- Stops a hoist's brake from turning in the lowering direction while letting it turn freely in lifting.
- Sits on a 35.9 mm round boss and is clamped between two friction linings, 70 mm outside and 36.3 mm inside. It slips between them when a load is lowered.
- Two sprung pawls, 4 mm thick, act on opposite sides. Their pivots are 51 mm from the axis, and their round hubs start at a radius of 42 mm.
- Each pawl's nose has a flat face that lies on a radius of the ratchet, from 37 mm outward.
- Width between the linings: 3.8 mm.
- Holding torque 23 N m, 35 N m at proof. One pawl must be able to hold it alone.
- Fall-back before a pawl catches: 20 degrees at most.
- 8,000 needed yearly.

Twenty-six teeth give a pitch of 13.8 degrees, inside the 20 allowed. The number is even, so opposite pawls drop in together and normally share the load. One alone would take 23 N m / 39 mm = 590 N, on a tooth face 4 mm high.

The holding faces are radial to match the pawl noses, and the backs slope so that the pawls ride over them in lifting. Roots lie on 74 mm, outside the 70 mm linings, so the noses reach the bottom without touching the friction material. Tips are at 82 mm, 1 mm short of the pawl hubs. Root radii of 0.8 mm relieve the corners and suit the blanking tool.

The profile is the same through its thickness, so it is blanked from C45 strip and hardened to about 45 HRC against the clicking pawls. Both faces are then ground to 3.8 mm, because they are the running faces of the brake, and the bore to 36 mm for 0.1 mm of play on the boss.

CAD program (CadQuery, mm):

```python
"""Ratchet."""

from math import cos, hypot, radians, sin
import cadquery as cq

BOSS_D = 36
RATCHET_D, RATCHET_ROOT, RATCHET_TEETH, RATCHET_T = 82, 74, 26, 3.8


def polar(radius, angle):
    return radius * cos(radians(angle)), radius * sin(radians(angle))


tooth = ((RATCHET_D / 2, -1.5), (RATCHET_D / 2, 0), (RATCHET_ROOT / 2, 0))
outline = [polar(r, a + k * 360 / RATCHET_TEETH) for k in range(RATCHET_TEETH) for r, a in tooth]

ratchet = (
    cq.Workplane("XY")
    .polyline(outline)
    .close()
    .extrude(RATCHET_T)
    .edges("|Z")
    .filter(lambda e: hypot(e.Center().x, e.Center().y) < RATCHET_ROOT / 2 + 1)
    .fillet(0.8)
)
ratchet = ratchet.cut(cq.Workplane("XY").circle(BOSS_D / 2).extrude(RATCHET_T))

result = ratchet
```
